Design the stern closure of a 3.1 m plastic boat hull, 100 a year, to meet ASA shells (hull 5 mm, deck 3.5 mm) that may stray 2.5 mm a side. From the hull's lowest point on the centreline, the opening reaches ±510 mm at 292 mm up and is crowned at 402 mm. It carries a rudder unit on four M6 bolts at ±22 mm, 31 and 97 mm up, which brings 38 N·m of twist and 175 N sideways. Two arch legs have 24 mm studs at ±452 mm, 285 mm up, with 26 N·m each; their mounting plates have M6 screws at ±268 mm (262 and 348 mm up) and ±400 mm (292 mm up). Two electrical sockets with 16 mm threads pass through at ±310 mm, 320 mm up. Sea and sun reach the outside.

Rudder and arch load the bottom middle and the two wings; the centre above the rudder carries little. I rout the piece from ASA sheet, which bonds to the shells.

- **Edge:** a 3.9 mm flange lands on the shells' ends. The plug behind it makes 10 mm in all, and stands 3 mm clear for adhesive.
- **Full thickness where loaded:** the rudder bolts sit 40 mm from their centre, so 38 N·m gives 240 N each. With the side force that is about 4 MPa on a 6.6 mm hole through 10 mm.
- **Three pockets above the rudder:** 6 mm deep, they leave a 4 mm skin and two 15 mm ribs. They save 109,000 mm² × 6 mm × 1.07 g/cm³, about 0.7 kg, at the very stern.
- **Holes:** the studs get 24.5 mm and the sockets 20 mm.

CAD program (OpenSCAD, mm):

```openscad
/*
Transom. x runs to port, y up and z forward from the outside face. The hull's lowest point on the centreline is at y = 784.
*/

$fn = 96;
eps = 0.01;

STERN_Y = 3100;
WALL = 3.5;
HULL_WALL = 5;
BOND = 0.1;
LIP_Z = 1054;
SHEER_Z = 1076;
DECK_Z = 1186;
LIP_DRAFT = 1.3;
GAP = 3;  // the formed shells stray by 0.5 %, 2.5 mm a side; so much is left for adhesive between them, and round what stands in them
// the wing turns up into a bonding flange, inside the deck's lip
RIM_Z = 1069;
RIM_FOOT = 1052;
RIM_DRAFT = 3;
RIM_EASE = 14;
RIM_PLUG_EASE = 15;
HALF_BEAM = 510;
SIDE_SLOPE = 21;
WING_SLOPE = 15;
// y, keel, bilge, rise, knuckle, wing, soft
LINES = [
    [2500, 675, 293, 130, 315, WING_SLOPE, 20],
    [2700, 709, 277, 122, 308, WING_SLOPE, 20],
    [3100, 785, 214, 144, 295, WING_SLOPE, 20],
    [3200, 804, 197, 146, 292, WING_SLOPE, 20]
];
// the flange with its glue line, and the plug behind it
TRANSOM_CAP = 4;
TRANSOM_PLUG = 6;
TRANSOM_POCKETS = [[-148, 1028, 166, 262], [0, 1040, 100, 238], [148, 1028, 166, 262]];  // x, z, width, height
SHELL_END = STERN_Y - TRANSOM_CAP;
HEAD_Z = 905;
HEAD_BOLTS = [44, 66];
HEAD_BOLTS_Z = -57;
WING_SCREWS = [[268, 1046], [268, 1132], [400, 1076]];
WING_SOCKET = [310, 1104];
LEG_X = 452;
LEG_Z = 1069;
SIDES = [1, -1];  // port, starboard

function unit(v) = v / norm(v);

function grade(j, c) = (LINES[j + 1][c] - LINES[j][c]) / (LINES[j + 1][0] - LINES[j][0]);

function slope(i, c) =
    let (p = grade(max(i - 1, 0), c), q = grade(min(i, len(LINES) - 2), c))
    p * q > 0 ? 2 * p * q / (p + q) : 0;

// The table's row at y, on curves that pass through its rows and never overshoot them.
function fair(y) =
    let (
        k = max([for (i = [0 : len(LINES) - 2]) if (LINES[i][0] <= y) i]),
        h = LINES[k + 1][0] - LINES[k][0],
        t = (y - LINES[k][0]) / h
    )
    [for (c = [1 : len(LINES[0]) - 1])
        (1 + 2 * t) * pow(1 - t, 2) * LINES[k][c]
        + t * pow(1 - t, 2) * h * slope(k, c)
        + t * t * (3 - 2 * t) * LINES[k + 1][c]
        + t * t * (t - 1) * h * slope(k + 1, c)];

function blend(a, corner, b, length) =
    [corner + unit(a - corner) * length, corner, corner + unit(b - corner) * length];

// The outside of the hull's bonding flange at its top, where the deck's lip has begun to turn in.
rim = HALF_BEAM - (WALL + GAP + 1);

// Half a section of the hull: bottom, bilge, side, knuckle, wing and bonding flange.
function hull_half(y) =
    let (
        row = fair(y),
        keel = row[0], bilge = row[1], rise = row[2], knuckle = row[3], wing = row[4], soft = row[5],
        tip = rim - (RIM_Z - RIM_FOOT) * tan(RIM_DRAFT),
        a = [0, keel],
        b = [bilge, keel],
        k = [knuckle, RIM_FOOT - (tip - knuckle) * tan(wing)],
        w = [tip, RIM_FOOT],
        e = [rim, RIM_Z]
    )
    concat([a, b, b + unit(k - b) * rise], blend(b, k, w, soft), blend(k, w, e, RIM_EASE * cos(wing)), [e]);

// Half a section of the deck: crown, crease, side slope, sheer and lip.
function deck_half() =
    let (
        inward = (SHEER_Z - LIP_Z) * tan(LIP_DRAFT),
        a = [0, DECK_Z],
        c = [HALF_BEAM - (DECK_Z - SHEER_Z) / tan(SIDE_SLOPE), DECK_Z],
        e = [HALF_BEAM - inward, SHEER_Z + inward * tan(SIDE_SLOPE)],
        lip = [HALF_BEAM, LIP_Z]
    )
    concat([a], blend(a, c, e, 4.5), blend(c, e, lip, 10.8), [lip]);

// The half section that lies wall to the left of points, measured square to the skin.
// drift is how far each point moves per mm along the boat.
function inset(points, wall, drift) =
    let (
        last = len(points) - 2,
        normals = [for (i = [0 : last])
            unit([points[i][1] - points[i + 1][1], points[i + 1][0] - points[i][0]])]
    )
    [for (i = [0 : last + 1])
        let (
            m = normals[max(i - 1, 0)],
            n = normals[min(i, last)],
            d = wall * norm([1, m * drift[i]]),
            e = wall * norm([1, n * drift[i]]),
            c = m * n
        )
        points[i] + (c > 0.9999 ? m * d : (m * (d - c * e) + n * (e - c * d)) / (1 - c * c))];

// A curve from a to b, tangent to the lines that meet at the corner.
function bend(a, corner, b, steps = 48) =
    let (
        turn = acos(unit(corner - a) * unit(b - corner)),
        pull = 4 / 3 * tan(turn / 4) / tan(turn / 2),
        p = a + (corner - a) * pull,
        q = b + (corner - b) * pull
    )
    [for (i = [0 : steps])
        let (t = i / steps, s = 1 - t)
        a * pow(s, 3) + p * 3 * s * s * t + q * 3 * s * t * t + b * pow(t, 3)];

// The point at x on the line through a and b.
function at_x(a, b, x) = a + (b - a) * ((x - a[0]) / (b[0] - a[0]));

// The whole section from its port half, which starts on the centreline.
module ring(half) {
    polygon(concat(half, [for (i = [len(half) - 1 : -1 : 1]) [-half[i][0], half[i][1]]]));
}

module rounded(w, l, radius) {
    offset(r = radius)
        square([w - 2 * radius, l - 2 * radius], center = true);
}

// The outside of hull and deck at their open end.
module end_outline() {
    hull = hull_half(SHELL_END);
    deck = deck_half();
    ring(concat(
        bend(hull[0], hull[1], hull[2]),
        bend(hull[3], hull[4], hull[5]),
        [deck[7]],
        bend(deck[6], deck[5], deck[4]),
        bend(deck[3], deck[2], deck[1])
    ));
}

// What fits inside the shells at their end, with the gap all round.
module plug_outline() {
    drift = (hull_half(SHELL_END + 1) - hull_half(SHELL_END - 1)) / 2;
    hull = inset(hull_half(SHELL_END), HULL_WALL + GAP, drift);
    deck = inset(deck_half(), -(WALL + GAP), [for (p = deck_half()) [0, 0]]);
    tip = rim - HULL_WALL - RIM_PLUG_EASE + GAP;
    ring(concat(
        bend(hull[0], hull[1], hull[2]),
        bend(hull[3], hull[4], hull[5]),
        [at_x(hull[5], hull[6], tip), at_x(deck[3], deck[4], tip)],
        bend(deck[3], deck[2], deck[1])
    ));
}

// x, z, diameter
transom_holes = [
    for (side = SIDES, p = WING_SCREWS) [side * p[0], p[1], 6.6],
    for (side = SIDES) [side * LEG_X, LEG_Z, 24.5],
    for (side = SIDES) [side * WING_SOCKET[0], WING_SOCKET[1], 20],
    for (i = SIDES, j = SIDES) [i * HEAD_BOLTS[0] / 2, HEAD_Z + HEAD_BOLTS_Z + j * HEAD_BOLTS[1] / 2, 6.6]
];

module transom() {
    difference() {
        union() {
            linear_extrude(TRANSOM_CAP - BOND)
                end_outline();
            // adhesive fills the gap round the plug; the cap is bonded on the shells' ends, and faired to them
            linear_extrude(TRANSOM_CAP + TRANSOM_PLUG)
                plug_outline();
        }
        for (p = TRANSOM_POCKETS)
            translate([p[0], p[1], TRANSOM_CAP])
                linear_extrude(TRANSOM_PLUG + eps)
                    rounded(p[2], p[3], 25);
        for (h = transom_holes)
            translate([h[0], h[1], -1])
                cylinder(d = h[2], h = TRANSOM_CAP + TRANSOM_PLUG + 2);
    }
}

transom();
```
